- Hinge pin for a swinging pull handle on a rack drawer; it must go in from above and stay in.
- Heights count downward from the top face of the upper bracket plate.
- Bracket plates: 0 to 2 mm and 132.3 to 134.3 mm.
- Handle lugs: 5.5 to 8 mm and 135.5 to 138 mm.
- All four holes are 4.2 mm.
- A return spring with a 5 mm bore sits round the pin between the lugs.
- Worst load: 475 N across the pin at the upper handle lug, when someone shoves the open handle against its stop.
- Slow turning through 90 degrees, by hand, in dry indoor air.
- Two in each drawer, 8,000 a year.

Bending between the upper plate and the upper lug decides this pin. Their middles are 5.75 mm apart, so 475 N gives 2,730 Nmm. In a 4 mm shank, the largest that turns freely in the holes, that is 2,730 / 6.28 = 435 MPa. Plain soft wire would yield, so the pin is 23MnB4, hardened and tempered to 34 HRC, about 1,050 MPa.

A head 7 mm wide and 1.2 mm thick rests on the upper plate. Below the last lug a groove 3.2 mm in diameter and 0.65 mm wide takes a DIN 6799 clip. It starts just under the lug's face, so the pin can hardly rise without the handle, and 2 mm of shank remain below it to hold the clip. The handle can still rise by 1.2 mm, with the pin or along it, until the lower lug meets the lower bracket plate. The length under the head is 140.7 mm.

Cold heading forms the head on stock wire and the groove is rolled, so nothing is turned. Zinc plating keeps off rust.

The model, in CadQuery:

```python
"""Handle pin."""

import cadquery as cq

HANDLE_H = 132.5
HANDLE_Z = 86.25
PIN_D = 4
EAR_TOP = 158

CLIP_D, CLIP_GROOVE, PIN_GROOVE_Z = 3.2, 0.65, HANDLE_Z - HANDLE_H / 2 - 0.7 - EAR_TOP

# for a DIN 6799 clip
groove = (
    cq.Workplane("XY", origin=(0, 0, PIN_GROOVE_Z))
    .circle(PIN_D)
    .circle(CLIP_D / 2)
    .extrude(CLIP_GROOVE)
)

result = (
    cq.Workplane("XY")
    .circle(3.5)
    .extrude(1.2)
    .union(
        cq.Workplane("XY", origin=(0, 0, PIN_GROOVE_Z - 2))
        .circle(PIN_D / 2)
        .extrude(2 - PIN_GROOVE_Z)
    )
    .cut(groove)
)
```
